Please design the seal for the piston of a small hand-worked water cylinder in a toy.

The bore is 10 mm, smooth moulded plastic. The piston ends in a flange 7.8 mm across and 1.4 mm thick, with a 6.7 mm hub behind it. It is hollow: a hole 4.7 mm across runs 9 mm deep into the flange's front face. Measured from the flange's front face, there are 7 mm of free bore ahead at the end of the stroke, and the hub is free for 9 mm behind.

Water pressure is 2 bar in normal use and 5 bar at most, always from the front. The stroke is 26 mm, about once a second. A spring of only 2 N returns the piston, so friction must stay well below that. A drop of silicone oil is allowed. The child fits the seal by hand. Each kit has three such cylinders: 300,000 seals a year.

A solid ring squeezed into the bore would rub all the time, and only 2 N is there to bring the piston back. A cup seal rubs lightly at rest and presses harder only when the water does.

The cap is moulded in TPE, soft enough to stretch over the 7.8 mm flange and close behind it on the hub. No other fastening is needed. Its middle is 2.5 mm thick where it spans the piston's 4.7 mm hole: at 5 bar the water presses on it there with 9 N, only about 0.25 N/mm² of shear round the hole's edge. Its body is 9.7 mm across, so it stays clear of the wall. Only a free lip touches: 0.6 mm thick, 1.5 mm long, and standing 0.15 mm over the bore's radius. A groove behind the lip opens toward the water, so pressure spreads it. Drag is estimated at 0.6 N when oiled, to be tested.

The mould parts at the lip's end face and the gate is in the middle of the front, so neither seam nor gate scar crosses the sealing edge. The cap is stripped off its core, which the soft material allows.

CAD program (build123d, mm):

```python
"""Small cap."""

import functools
import math
from build123d import *

GAP = 0.3  # from the cap's front face back to the lip's end
MASTER_BORE = 10.0
CAP_FACE = 2.5
CAP_SKIRT = 3.2
PISTON_FLANGE = 1.4
LIP, LIP_ROOT, LIP_SPREAD, CAP_PLAY = 0.6, 0.7, 0.15, 0.15  # the free sealing lip: its thickness, its root ahead of the piston, and how far it stands over the bore
SMALL_PISTON = (7.8, 6.7, 10.5)
SIDE = Plane.XZ


def outline(*corners):
    """A flat face through corners (x, y) or (x, y, radius)."""
    if sum(a[0] * b[1] - a[1] * b[0] for a, b in zip(corners, corners[1:] + corners[:1])) < 0:
        corners = corners[::-1]
    points, bends = [Vector(*c[:2]) for c in corners], []
    for k, (point, corner) in enumerate(zip(points, corners)):
        if len(corner) == 2:
            bends.append((point, None, point))
            continue
        a, b = (points[k - 1] - point).normalized(), (points[(k + 1) % len(points)] - point).normalized()
        half = math.radians(a.get_angle(b)) / 2
        reach = corner[2] / math.tan(half)
        bends.append((point + a * reach, point + (a + b).normalized() * (corner[2] / math.sin(half) - corner[2]), point + b * reach))
    edges = []
    for (start, middle, end), following in zip(bends, bends[1:] + bends[:1]):
        if middle is not None:
            edges.append(Edge.make_three_point_arc(start, middle, end))
        if (following[0] - end).length > 1e-6:
            edges.append(Edge.make_line(end, following[0]))
    return Face(Wire(edges))


def spun(*corners, axis=Axis.X):
    """Revolved about X from corners (x, radius), or about Z from corners (radius, z)."""
    return Solid.revolve(outline(*corners) if axis == Axis.X else SIDE.location * outline(*corners), 360, axis)


def cap(bore, flange, hub):
    """A cup seal, stretched over the piston's flange, which begins at X = 0. Only its free lip touches the bore, and the water presses that on. It is oiled with silicone at assembly."""
    lip, waist, edge = bore / 2 + LIP_SPREAD, bore / 2 - CAP_PLAY, GAP - CAP_FACE
    with BuildPart() as piece:
        add(spun((-CAP_FACE, 0), (-CAP_FACE, waist - 2.6), (-LIP_ROOT, waist - 1.7), (-LIP_ROOT, waist - LIP - 0.1), (edge, lip - LIP), (edge, lip), (edge + 0.4, lip), (-LIP_ROOT, waist), (CAP_SKIRT, waist - 0.05),
                 (CAP_SKIRT, hub / 2), (PISTON_FLANGE, hub / 2), (PISTON_FLANGE, flange / 2), (0, flange / 2), (0, 0)))
    return piece.part


@functools.cache
def make_small_cap():
    return cap(MASTER_BORE, *SMALL_PISTON[:2])


result = make_small_cap()
```
